This is the right arm of a palm-sized toy robot. A child turns it by hand, all the way round, and it stays where it is left.

- Datum: the pivot axis, and a plane square to it just outside the body. The arm stays outside this plane through the full turn and within 5.5 mm of it.
- Below the pivot the wheel arch leaves 31.5 mm.
- The body begins 0.6 mm inside the plane. It has a 5.12 mm hole that ends 1.8 mm inside the plane, then a 6.7 mm bore that ends at 3.9 mm. Both are split along the axis, and the halves close round the arm at assembly.
- An O-ring, 5 mm inside and 1 mm thick, sits at the outer end of the bore and gives about 4 mN m of friction.
- The toy rules pull the hand with 67 N in any direction; nothing sharp may be left.
- 200,000 a year, at a low price.

Since the body closes round the pivot, arm and pivot can be one ABS moulding with nothing to fasten. A 5 mm peg turns in the hole with 0.12 mm of play. Behind the O-ring a flange of 6.6 mm, 1.1 mm thick, keeps the arm in and bears in the 6.7 mm bore as a second support. The peg's root is 0.3 mm larger in radius, and a 1.6 mm hole down its middle avoids a thick lump that would sink.

The arm reaches 30.7 mm and passes the wheel arch by 0.8 mm. It is 4.1 mm thick at most, flat inside, with a hollowed palm and a solid neck.

The pull is not borne. Outward at the hand it gives 67 × 20 mm / 9.1 mm³ = 147 MPa in the neck, even taken as a full rectangle of 6.5 × 2.9 mm. A thicker neck would move the break to the peg, at about 120 MPa. So the arm stays slim, and a test must show that it bends or breaks without a sharp edge.

CAD program (FreeCAD, mm):

```python
"""Right arm."""

import math
import FreeCAD as App
import Part
from FreeCAD import Vector

DRAFT, RIB_DRAFT = 1.0, 0.6
PILOT_D = 1.6
ARM = [(-30.7, -1, 0.8, 0.8, 2), (-30, -2.8, 3, 2.1, 2.2), (-27.7, -4.6, 5.4, 3.3, 2.5), (-24.5, -5.2, 6.9, 3.9, 2.6), (-22.6, -5.3, 7.4, 4.1, 2.6),
       (-21.8, -6.4, 7.5, 4.1, 2.6), (-21, -7.6, 7.6, 4.1, 2.6), (-19.6, -7.9, 7.8, 4.1, 2.6), (-18, -7.1, 7.8, 4.1, 2.6), (-15.5, -5.1, 7.6, 3.9, 2.5),
       (-11, -2.9, 6.7, 3.6, 2.5), (-6, -2.3, 5.2, 3.2, 2.7), (-2, -2.8, 3.7, 2.9, 3), (0, -3, 3.1, 2.9, 3), (1.6, -2.6, 2.6, 2.6, 2.8),
       (2.7, -1.5, 1.5, 1.7, 2.4), (3.1, -0.6, 0.6, 0.7, 2)]
ARM_CREST = 0.15  # it follows the back edge, so that the thumb swells from the front only
PALM = [(-28.4, -1, 1, 0.5, 2), (-27, -3, 3.6, 1.6, 2.3), (-24, -3.9, 5.4, 2.5, 2.4), (-20, -5, 6.1, 2.6, 2.3), (-17, -3.4, 5.6, 2.1, 2.1),
        (-15, 0, 3, 0.5, 2)]  # the hollow of the hand; the neck above it is solid
PIVOT_RING_D, PIVOT_RING_W, PIVOT_RING_Z = 3.9, 0.45, 2.3
PEG_D = 5
PEG_COLLAR = 0.45
PEG_ROOT = 0.3
PEG_FLANGE_T = 1.1
GLAND_D = 6.7
GLAND_W = 1.3
GLAND_FLOOR = 1.8
PEG_L, PEG_FLANGE_D = GLAND_FLOOR + GLAND_W, GLAND_D - 0.1


def turned(*profile):
    """A solid of revolution about x from (x, radius) corners."""
    points = [Vector(x, r, 0) for x, r in profile]
    face = Part.Face(Part.makePolygon(points + points[:1]))
    return face.revolve(Vector(0, 0, 0), Vector(1, 0, 0), 360)


def bore(d, top, draft=RIB_DRAFT, lead=0.3):
    """A cored hole from x = top down to x = 0, with a lead-in."""
    r = d / 2
    return turned((top, 0), (top, r + lead), (top - lead, r), (0, r - (top - lead) * math.tan(math.radians(draft))), (0, 0))


def running(steps):
    """The running total of the steps, from 0."""
    run = [0]
    for step in steps:
        run.append(run[-1] + step)
    return run


def span(run, s):
    """The index of the step that holds s."""
    return max(i for i in range(len(run) - 1) if run[i] <= s)


def even(rows, count):
    """Rows at even steps, on curves through the given ones that never overshoot."""
    steps = [math.dist(a[:4], b[:4]) for a, b in zip(rows, rows[1:])]
    rates = [[(v - u) / h for u, v in zip(a, b)] for a, b, h in zip(rows, rows[1:], steps)]
    slopes = [rates[0], *([2 * p * q / (p + q) if p * q > 0 else 0 for p, q in zip(a, b)] for a, b in zip(rates, rates[1:])), rates[-1]]
    run, out = running(steps), []
    for i in range(count):
        s = i * run[-1] / (count - 1)
        k = span(run, s)
        t, h = (s - run[k]) / steps[k], steps[k]
        out.append([(1 + 2 * t) * (1 - t) ** 2 * a + t * (1 - t) ** 2 * h * p + t * t * (3 - 2 * t) * b + t * t * (t - 1) * h * q
                    for a, b, p, q in zip(rows[k], rows[k + 1], slopes[k], slopes[k + 1])])
    return out


def spline(points, start, end):
    """A cubic spline through points at parameters 0, 1, 2..., with the given end derivatives."""
    n = len(points) - 1
    ways, factors = [start], [0]
    for i in range(1, n):
        factors.append(1 / (4 - factors[-1]))
        ways.append(((points[i + 1] - points[i - 1]) * 3 - ways[-1]) * factors[-1])
    ways.append(end)
    for i in range(n - 1, 0, -1):
        ways[i] = ways[i] - ways[i + 1] * factors[i]
    poles = [points[0], points[0] + start * (1 / 3)]
    for i in range(1, n):
        poles.append((points[i] + ways[i] * (1 / 3)) * 2 - (points[i + 1] - ways[i + 1] * (1 / 3)))
    poles += [points[n] - end * (1 / 3), points[n]]
    curve = Part.BSplineCurve()
    curve.buildFromPolesMultsKnots(poles, [4] + [1] * (n - 1) + [4], [float(i) for i in range(n + 1)], False, 3)
    return curve.toShape()


def arch(z, y0, y1, depth, full, slope, mid):
    """Half a section from y0 over its crest at mid to y1; fullness 2 is an ellipse, 6 nearly square. Its sides lean in by slope."""
    lean, fine = min(slope * depth, (y1 - y0) / 4), []
    for k in range(201):
        cos, rise = math.cos(k * math.pi / 200), math.sin(k * math.pi / 200) ** (2 / full) if 0 < k < 200 else 0
        half = y1 - mid if cos > 0 else mid - y0
        fine.append(Vector(-depth * rise, mid + (half - lean * rise) * math.copysign(abs(cos) ** (2 / full), cos), z))
    run = running([(b - a).Length for a, b in zip(fine, fine[1:])])
    points = [fine[0]]
    for k in range(1, 12):
        s = run[-1] * k / 12
        i = span(run, s)
        points.append(fine[i] + (fine[i + 1] - fine[i]) * ((s - run[i]) / (run[i + 1] - run[i])))
    points.append(fine[-1])
    pace = run[-1] / 12 / math.hypot(lean, depth)
    start, end = Vector(-depth, -lean, 0) * pace, Vector(depth, -lean, 0) * pace
    return Part.Wire([spline(points, start, end), Part.LineSegment(fine[-1], fine[0]).toShape()])


def half_body(rows, count, crest=None):
    """A smooth, drafted solid on the -x side of x = 0, lofted along z through rows (z, y0, y1, depth, fullness). Its crest is midway, or at that share of y1."""
    rows, wires = even(rows, count), []
    for k, (z, y0, y1, depth, full) in enumerate(rows):
        a, b = rows[max(k - 1, 0)], rows[min(k + 1, count - 1)]
        steep = min(math.hypot(1, max(abs(b[1] - a[1]), abs(b[2] - a[2])) / (b[0] - a[0])), 4)
        wires.append(arch(z, y0, y1, depth, full, math.tan(math.radians(DRAFT)) * steep, crest * y1 if crest else (y0 + y1) / 2))
    return Part.makeLoft(wires, True, False, False, 8)


def make_right_arm():
    """The pivot is the x axis; the flat inner face lies at x = 0."""
    r, back = PEG_D / 2, PEG_L + PEG_FLANGE_T
    arm = half_body(ARM, 48, ARM_CREST).cut(half_body(PALM, 16))

    base, way = Vector(-PIVOT_RING_Z, 0, 0), Vector(-1, 0, 0)
    ring = Part.makeCylinder(PIVOT_RING_D / 2, 2, base, way)
    ring = ring.cut(Part.makeCylinder(PIVOT_RING_D / 2 - PIVOT_RING_W, 2, base, way))
    arm = arm.cut(ring)

    peg = turned((0, 0), (0, r + PEG_ROOT), (PEG_COLLAR - PEG_ROOT, r + PEG_ROOT), (PEG_COLLAR, r), (PEG_L, r), (PEG_L, PEG_FLANGE_D / 2),
                 (back - 0.3, PEG_FLANGE_D / 2), (back, PEG_FLANGE_D / 2 - 0.3), (back, 0))
    return arm.fuse(peg).cut(bore(PILOT_D, back))


result = make_right_arm()
Part.show(result)
```
